The tail of an indoor pod needs a removable cover that comes off to the rear; x runs forward from the rear axle, y from the centre line, z from the floor. It meets the body's edge at x = -112, between about z = 80 and 462, and leaves room for two corner pieces that begin at y = ±252.6 above z = 317, with a 7 mm chamfer on the edge between those two faces. Inside it lie two frame rails that end at x = -120 (y = ±155, z = 98 to 148), outside it the drive tyres, whose inner faces are at y = ±325 back to x = -160, and nothing may stand behind x = -230. Separate parts bonded inside the cover hold it: two feet that are screwed into the rail ends, and a stay whose magnet grips the frame. Knees and trolleys bump it, and 20 a year are made with cheap tooling.

A shallow shell some 640 mm wide, open to the front, suits vacuum forming: one simple tool serves all 20. I use ABS, which takes bumps and paint. The form has about 1.5 times the area of its opening, so a 3 mm sheet would end at 2 mm on average; a 4 mm sheet ends at about 2.7 mm, near the 3 mm drawn. The tool is female, so the visible side gets its surface.

The sides stay inboard of the tyres, with about 6 mm to spare at the front edge, and close in by 3° toward the rear, which lets the sheet leave the tool. The back leans out from x = -144 at the bottom to -207 at z = 355. Edges, but for those of the panel described next, are rounded to 7 mm so that the sheet does not thin to nothing there.

A large flat back would drum and dent, so a panel up to 400 mm wide is sunk 16 mm into it, with sloping flanks. Even there 14 mm remain to the rail ends. The panel ends 6 mm above the round of the bottom edge, which so keeps its 7 mm radius from side to side; a panel that ran out through the bottom would leave a sharp edge there, some 300 mm long, where the sheet thins most. The feet are bonded across the panel's lower flank, so their designer is asked to let their lower ends reach back to x = -144, up to 15 mm further than behind a panel that ran out.

The router then cuts out the upper corners, with an 8 mm radius in each notch, and trims the front 0.6 mm short of the body. An 11 mm radius would come within 0.1 mm of the corner pieces' chamfers; 8 mm keeps 0.6 mm there too.

The part in FreeCAD (millimetres):

```python
"""Rear cover."""

import math
import FreeCAD as App
import Part
from FreeCAD import Vector

X, Y, Z = Vector(1, 0, 0), Vector(0, 1, 0), Vector(0, 0, 1)
SIDES = (1, -1)  # left, right
SKIN = 3
EDGE_R = 7
SEAM = 0.6
SILL_Z = 83
TUB_REAR = -112
TAIL_X, TAIL_Y, TAIL_CORNER_R = -207, 252, 8  # the notch's radius keeps the seam to the corner pieces' chamfers
TAIL = [(-144, SILL_Z), (TAIL_X, 355), (TAIL_X, 428), (TUB_REAR, 462)]
LEDGE_Z = 317


def corners(points, inset=0):
    """Each corner of a profile moved inward, as one point or as the three points of its arc."""
    spots, found = [Vector(p[0], p[1], 0) for p in points], []
    hand = math.copysign(1, sum(a.cross(b).z for a, b in zip(spots, spots[1:] + spots[:1])))
    for i, spot in enumerate(spots):
        a, b = (spot - spots[i - 1]).normalize(), (spots[(i + 1) % len(spots)] - spot).normalize()
        turn = math.atan2(a.cross(b).z, a.dot(b))
        radius = points[i][2] - inset * math.copysign(1, turn * hand) if len(points[i]) > 2 else 0
        found.append(rounded(spot + Z.cross(a + b) * (hand * inset / (1 + a.dot(b))), a, b, radius))
    return found


def rounded(spot, a, b, radius):
    """The corner between the directions a and b."""
    if radius <= 0:
        return (spot,)
    half = a.getAngle(b) / 2
    run = radius * math.tan(half)
    return spot - a * run, spot + (b - a).normalize() * (radius / math.cos(half) - radius), spot + b * run


def chain(found):
    """The lines and arcs through corners."""
    run = []
    for i, corner in enumerate(found):
        if len(corner) > 1:
            run.append(Part.Arc(*corner).toShape())
        run.append(Part.LineSegment(corner[-1], found[(i + 1) % len(found)][0]).toShape())
    return Part.Wire(run)


def both_u(half):
    """A profile and its mirror image about u = 0."""
    return half + [(-p[0], *p[1:]) for p in half[::-1] if p[0]]


def outline(axis, at, points, inset=0):
    """The wire of a profile across an axis: (y, z) for X, (x, z) for Y."""
    turn = App.Rotation(Vector(1, 1, 1), 120) if axis == X else App.Rotation(X, 90)
    return chain(corners(points, inset)).transformed(App.Placement(axis * at, turn).toMatrix())


def sided(point, side):
    return Vector(point.x, side * point.y, point.z)


def pad(axis, profile, start, end, inset=0):
    """Feature: a profile extruded along an axis."""
    return Part.Face(outline(axis, start, profile, inset)).extrude(axis * (end - start))


def facet(body, a, b, c, inset=0):
    """Feature: cuts off what lies outboard of the plane through three points."""
    a, b, c = Vector(*a), Vector(*b), Vector(*c)
    normal = (b - a).cross(c - a).normalize()
    normal = normal * math.copysign(1, normal.y)
    for side in SIDES:
        body = body.cut(Part.makeCylinder(1500, 1000, sided(a - normal * inset, side), sided(normal, side)))
    return body


def tail_body(wall=0):
    """The rear cover's form, with its sunk panel."""
    (x0, z0), (x1, z1), (x2, z2), (x3, z3) = TAIL
    lean = App.Placement(Vector(x1, 0, z1), App.Rotation(Y, -math.degrees(math.atan2(x0 - x1, z1 - z0))))

    core = pad(Y, [(-60, z0 - 3), *TAIL[:3], (-60, z3 + (-60 - x3) * (z3 - z2) / (x3 - x2))], -330, 330, EDGE_R)
    core = facet(core, (x0, 244, z0), (x1, 296, z1), (x1 + 60, 326, z1), EDGE_R)
    core = facet(core, (x1, 314, z0), (x1, 314, z1), (-60, 322, z1), EDGE_R)

    profile = both_u([(178, -268, 40), (201, -6, 40)])
    panel = Part.makeLoft(
        [outline(X, depth + wall, profile, depth * 1.7 - wall * 0.27) for depth in (-8, 16)], True, True
    )  # ends above the bottom edge's round

    body = core.Solids[0].makeOffsetShape(EDGE_R - wall, 1e-4)
    return body.cut(panel.transformed(lean.toMatrix()))


keep = pad(
    X,
    both_u([(340, 50), (340, LEDGE_Z - SEAM), (TAIL_Y, LEDGE_Z - SEAM, TAIL_CORNER_R), (TAIL_Y, 500)]),
    -250,
    TUB_REAR - SEAM,
)

result = tail_body().common(keep).cut(tail_body(SKIN)).removeSplitter()
Part.show(result)
```
